Lower half of a reusable box for 96 pipette tips. Sizes in mm from the centre of the lid's seat: x to the front, y lengthwise, z up.
- Tip rack: foot at z −18.4, 84.5×120.5, pressing with 100 N. Tips hang 2.5 lower; clearance 1.5. Mid-side bumps, 0.53 proud, crests 0.9 up, must click in and release under 10 N.
- Lid rim: bore 89.6×125.6, 1.6 deep, absent over the front 44.
- Lid pins: Ø2.4, 7.6 long, at x −48.7, y ±35, z 0. At 180° the lid's wall hangs 4.2 outside them, leaning out 1.5°, and must stop.
- Lid tab: underside z 1.6, thickness 1.6; eye Ø3.3 at (46.4, 3.2); peg Ø2.6 at (46.5, −3.2), barb reaching x 48.4 at z −0.35.
- Lid tongue: x 43.3–43.8, y −0.4 to −19.6, z from 0.8.
- Lid rebate, for a like tongue on this half: x 43.1–44, y 0 to 20, z 1.6–2.6.
- Box below: roof ridges 81.8×117.8 outside, 0.8 high.
- Contents visible; 121 °C steam, bleach.
- 300,000 yearly.

Steam, bleach and visible contents call for clear medical PP, injection-moulded. Walls are 1.2 mm with 1.5° of draft.

The rack stands on 24 separate ribs, 5 mm high, which leave 2.5 mm under the tips and let water drain. A 0.25 mm bead in each long wall overlaps the rack's bump by 0.2 mm, low enough to strip off the core.

A chamfered lip enters the lid's rim with 0.3 mm of play. Each hinge fork has a 1.7 mm mouth for the 2.4 mm pin and a slit below, so that it can spring. A bracket 15 mm under each pin stops the open lid. Two slides form the forks.

At the front, a tab carries an eye for the lid's peg and a barbed peg for the lid's eye. Beside them, a rebate takes the lid's tongue. A notch under the barb saves a third slide. The foot rim clears the ridges below by 0.3 mm.

The model, in CadQuery:

```python
"""Base. z = 0 is the bottom of its foot rim; the lid's seat is at z = SEAM, 25.4 higher."""

import cadquery as cq
from math import cos, radians, sin, tan

WALL, DRAFT, PLAY = 1.2, 1.5, 0.3
RIB_T, RIB_DRAFT, SHUT_OFF = 0.9, 0.6, 3
CASE_W, CASE_L, CASE_R, EDGE_R = 89, 125, 6.5, 1.5
BASE_H = 27
LAP = 1.6  # the lid's rim comes down this far over the base's lip, onto its flange
RIM, RIM_GAP = WALL + PLAY, 44  # rim and flange stand out from the wall, except at the latch
TONGUE_L, TONGUE_T, TONGUE_H, TONGUE_SLOPE, TONGUE_PLAY = 20, 0.5, 0.8, 15, 0.2  # there each half has a tongue that laps the other's wall
LIP_LEAD = 0.6  # chamfers on the lip and inside the rim, which meet while the latch holds the walls askew
RIDGE_H = 0.8
RIDGE_W = 1
RIDGE_IN = 3.6
RIDGE_R = 0.3
FOOT_IN = RIDGE_IN - RIDGE_W - PLAY  # the base stands on a rim, which stacks round another lid's ridges
GATE_D, PIP_H = 1.5, 0.3  # a hot tip leaves a pip in the lid's dimple and one under the base's floor
LEDGE_H, LEDGE_W, LEDGE_PITCH, SIDE_RIBS, END_RIBS = 5, 2.5, 18, 7, 5  # low ribs round the floor carry the rack
SEAM = BASE_H - LAP
FLOOR = RIDGE_H + WALL
LEDGE = FLOOR + LEDGE_H
TAB_R, TAB_FLANK, TAB_SLOPE = 3.4, 20, 16
EYE_D, EYE_X, LATCH_Y = 3.3, CASE_W / 2 + 1.9, 3.2
PEG_D, PEG_H, PEG_NOSE, PEG_PLAY = 2.6, 3.9, 0.4, 0.25
PEG_X = EYE_X + (EYE_D - PEG_D) / 2 - PEG_PLAY
BARB, BARB_R, LEAD_IN, HOLD = 0.35, 1, 25, 45  # each reaches BARB past the edge of its eye
CREST = LAP + BARB / tan(radians(HOLD))
HINGE_Y, HINGE_OUT = 35, 4.2
HINGE_X = -CASE_W / 2 - HINGE_OUT
PIN_D = 2.4
FORK_R, FORK_W, FORK_DROP, FORK_NECK, FORK_FOOT = 2.4, 7, 6.5, 2.4, 1.8
FORK_MOUTH, FORK_SLIT = 1.7, 1.2  # the pin passes the mouth and seats over the slit
NECK_X = FORK_R - WALL / 2
STOP_DROP, STOP_T, STOP_NOSE, STOP_ROOT = 15, 1.5, 2, 8  # at 180 degrees the lid's wall lands on a bracket STOP_DROP under each pin
RACK_W = 84.5
BEAD = 0.25
BEAD_L = 12
RAMP = 30
LEDGE_X = CASE_W / 2 - WALL - (BASE_H - LEDGE) * tan(radians(DRAFT))
BUMP = LEDGE_X - RACK_W / 2
BUMP_Z = BUMP / tan(radians(RAMP))
BEAD_Z = LEDGE + BUMP_Z + BEAD / tan(radians(RAMP))


def rounded(width, length, radius):
    """A rectangle with rounded corners."""
    return cq.Sketch().rect(width, length).vertices().fillet(radius).reset()


def drafted(profile, height, draft):
    """The sketch's outline, drawn with draft from z = 0 to height; a negative draft widens it."""
    near = profile.reset().faces().val().outerWire()
    far = near.offset2D(-abs(height) * tan(radians(draft)), "intersection")[0]
    far = far.moved(cq.Location(cq.Vector(0, 0, height)))
    return cq.Workplane(obj=cq.Solid.makeLoft([near, far]))


def case_block(z0, z1, grow=0, edge=0):
    """The case's outline, drawn with draft from z0 down to z1, where its edge may be rounded."""
    outline = rounded(CASE_W + 2 * grow, CASE_L + 2 * grow, CASE_R + grow)
    block = drafted(outline, z1 - z0, DRAFT).translate((0, 0, z0))
    if edge:
        block = block.edges("<Z").fillet(edge)
    return block


def ridge(z0, z1, inset):
    """A low rim that runs from z0 down to z1."""
    width, length, radius = CASE_W - 2 * inset, CASE_L - 2 * inset, CASE_R - inset
    outer = drafted(rounded(width, length, radius), z1 - z0, DRAFT)
    inner = drafted(rounded(width - 2 * RIDGE_W, length - 2 * RIDGE_W, radius - RIDGE_W), z1 - z0, -DRAFT)
    return outer.cut(inner).edges("<Z").fillet(RIDGE_R).translate((0, 0, z0))


def rim_gap(z):
    """What rim and flange lack at the latch; their ends are rounded."""
    plane = cq.Workplane("XY", origin=(CASE_W / 2, 0, z))
    end = RIM_GAP / 2 + RIM
    ends = plane.pushPoints([(0, -end), (0, end)]).circle(RIM).extrude(LAP + RIM, both=True)
    return (
        cq.Workplane("XY", origin=(CASE_W / 2, 0, z))
        .rect(4 * RIM, 2 * end)
        .extrude(LAP + RIM, both=True)
        .cut(ends)
    )


def lip():
    """Its outer edge leads the lid's rim in; behind the latch it stays square, for the tab and the lid's wall."""
    outer, inner, lean = CASE_W / 2, CASE_W / 2 - 2 * WALL, LAP * tan(radians(DRAFT))
    square = (
        cq.Workplane("XZ")
        .polyline([(inner, SEAM), (outer, SEAM), (outer - lean, BASE_H), (inner + lean, BASE_H)])
        .close()
        .extrude(TONGUE_L + PLAY, both=True)
    )
    return (
        cq.Workplane("XY", origin=(0, 0, SEAM))
        .placeSketch(rounded(CASE_W, CASE_L, CASE_R))
        .extrude(LAP, taper=DRAFT)
        .edges(">Z")
        .chamfer(LIP_LEAD)
        .union(square)
    )


def tongue(play=0):
    """The base's, on z = 0 behind its tab's flank, where the latch springs the lid's wall away from it; with play, its rebate in the lid.
    The lid's is the same, turned over."""
    x0 = CASE_W / 2 - WALL - play
    x1 = x0 + TONGUE_T + 2 * play
    height = TONGUE_H + play
    return (
        cq.Workplane("XZ", origin=(0, TONGUE_L / 2, 0))
        .polyline([
            (x0, 0),
            (x1, 0),
            (x1 - height * tan(radians(TONGUE_SLOPE)), height),
            (x0 + height * tan(radians(DRAFT)), height),
        ])
        .close()
        .extrude(TONGUE_L / 2 - 2 * (TONGUE_PLAY - play), both=True)
    )


def barb():
    """A double cone about its crest on z = 0: the lead-in above, the holding face below."""
    flank = 2 * BARB
    top, bottom = flank / tan(radians(LEAD_IN)), -flank / tan(radians(HOLD))
    return (
        cq.Workplane("XZ")
        .polyline([(0, bottom), (BARB_R - flank, bottom), (BARB_R, 0), (BARB_R - flank, top), (0, top)])
        .close()
        .revolve(360, (0, 0, 0), (0, 1, 0))
    )


def barb_window():
    """The notch in the tab under the barb, through which the mould reaches the holding face"""
    window = drafted(cq.Sketch().rect(TAB_R, 2 * BARB_R), -CREST - LAP, -SHUT_OFF)
    return window.translate((PEG_X + TAB_R / 2, LATCH_Y, CREST))


def thumb_tab(draft):
    """The base's tab, its top face on z = 0 and its peg pointing up; the lid's is the same, turned over, with the opposite draft."""
    slope = radians(TAB_SLOPE)
    tail_x = EYE_X + TAB_R * cos(slope) - TAB_FLANK * sin(slope)
    tail_y = -LATCH_Y + TAB_R * sin(slope) + TAB_FLANK * cos(slope)
    outline = (
        cq.Sketch()
        .arc((EYE_X, -LATCH_Y), TAB_R, -90.0, 90.0 + TAB_SLOPE)
        .segment((tail_x, tail_y))
        .segment((tail_x, -LATCH_Y - TAB_R))
        .close()
        .assemble()
    )
    eye = cq.Solid.makeCone(
        EYE_D / 2,
        EYE_D / 2 + LAP * tan(radians(draft)),
        LAP,
        cq.Vector(EYE_X, -LATCH_Y, 0),
        cq.Vector(0, 0, -1),
    )
    root = cq.Workplane("XY", origin=(PEG_X, LATCH_Y, -LAP)).circle(PEG_D / 2).extrude(LAP)
    peg = cq.Workplane(
        obj=cq.Solid.makeCone(PEG_D / 2, PEG_D / 2 - PEG_H * tan(radians(RIB_DRAFT)), PEG_H)
    )
    peg = peg.edges(">Z").chamfer(PEG_NOSE).translate((PEG_X, LATCH_Y, 0))
    return (
        drafted(outline, -LAP, draft)
        .cut(cq.Workplane(obj=eye))
        .cut(barb_window())
        .union(root)
        .union(peg)
        .union(barb().translate((EYE_X + EYE_D / 2 + BARB - BARB_R, LATCH_Y, CREST)))
    )


def fork():
    """About the hinge's axis, drafted toward +y. It hangs by a neck from flange and wall."""
    profile = (
        cq.Sketch()
        .push([(0, -FORK_DROP / 2)])
        .rect(2 * FORK_R, FORK_DROP)
        .reset()
        .vertices("<Y")
        .fillet(WALL)
        .reset()
        .circle(FORK_R)
        .clean()
        .circle((PIN_D + PLAY) / 2, mode="s")
        .slot(2 * (FORK_DROP - FORK_FOOT) - FORK_SLIT, FORK_SLIT, 90, mode="s")
        .push([(0, FORK_R / 2)])
        .rect(FORK_MOUTH, FORK_R, mode="s")
        .reset()
        .polygon([(0, -PLAY), (FORK_R, 2 * FORK_R), (-FORK_R, 2 * FORK_R), (0, -PLAY)], mode="s")  # lead-in
        .clean()
    )
    plane = cq.Plane(origin=(0, -FORK_W / 2, 0), xDir=(-1, 0, 0), normal=(0, 1, 0))
    prongs = drafted(profile, FORK_W, RIB_DRAFT).val().moved(cq.Location(plane))
    neck = (
        cq.Workplane("XY")
        .box(HINGE_OUT + WALL / 2 - NECK_X, FORK_W, FORK_NECK, centered=(False, True, False))
        .translate((NECK_X, 0, -FORK_NECK))
    )
    return cq.Workplane(obj=prongs).union(neck)


def lid_stop():
    """A rib from the inner end of the fork's neck down the wall, with a bracket that the open lid lands on."""
    root, nose = HINGE_OUT + WALL, -HINGE_OUT - STOP_DROP * tan(radians(DRAFT))
    rib = drafted(cq.Sketch().rect(4 * root, STOP_T), -SEAM, RIB_DRAFT)
    return (
        cq.Workplane("XZ")
        .polyline([
            (root, 0),
            (NECK_X, 0),
            (NECK_X, -STOP_DROP),
            (nose, -STOP_DROP),
            (nose + PLAY, -STOP_DROP - STOP_NOSE),
            (root, -STOP_DROP - STOP_ROOT),
        ])
        .close()
        .extrude(FORK_W, both=True)
        .intersect(rib.translate((0, (STOP_T - FORK_W) / 2, 0)))
    )


def ramp(height, length):
    """One half of the detent: a low roof along y, its crest on the origin and toward +x."""
    run = 2 * height / tan(radians(RAMP))
    return (
        cq.Workplane("XZ")
        .polyline([(0, 0), (-2 * height, run), (-2 * height, -run)])
        .close()
        .extrude(length / 2, both=True)
    )


def base_room():
    rebate = tongue(TONGUE_PLAY).rotate((0, 0, 0), (1, 0, 0), 180).translate((0, 0, BASE_H))
    side_ribs = (
        cq.Workplane("XY", origin=(0, 0, FLOOR))
        .rarray(2 * LEDGE_X, LEDGE_PITCH, 2, SIDE_RIBS)
        .rect(2 * LEDGE_W, RIB_T)
        .extrude(LEDGE_H, taper=RIB_DRAFT)
    )
    end_ribs = (
        cq.Workplane("XY", origin=(0, 0, FLOOR))
        .rarray(LEDGE_PITCH, 2 * LEDGE_X + CASE_L - CASE_W, END_RIBS, 2)
        .rect(RIB_T, 2 * LEDGE_W)
        .extrude(LEDGE_H, taper=RIB_DRAFT)
    )
    bead_x = BEAD - LEDGE_X - (BEAD_Z - LEDGE) * tan(radians(DRAFT))
    bead = ramp(BEAD, BEAD_L).translate((bead_x, 0, BEAD_Z))
    return (
        case_block(BASE_H, FLOOR, -WALL, EDGE_R - WALL)
        .union(rebate)
        .cut(side_ribs)
        .cut(end_ribs)
        .cut(bead)
        .cut(bead.mirror("YZ"))
    )


hinge = fork().union(lid_stop()).translate((HINGE_X, HINGE_Y, SEAM))
pip = cq.Workplane("XY", origin=(0, 0, RIDGE_H)).circle(GATE_D / 2).extrude(PIP_H, both=True)

base = (
    case_block(SEAM, SEAM - WALL, RIM)  # flange
    .cut(rim_gap(SEAM))
    .union(case_block(SEAM, RIDGE_H, edge=EDGE_R))  # tub
    .union(lip())
    .union(ridge(RIDGE_H, 0, FOOT_IN))
    .union(pip)
    .union(hinge)
    .union(hinge.mirror("XZ"))
    .union(thumb_tab(-RIB_DRAFT).translate((0, 0, BASE_H)))
    .union(tongue().translate((0, 0, BASE_H)))
    .cut(base_room())
)

result = base
```
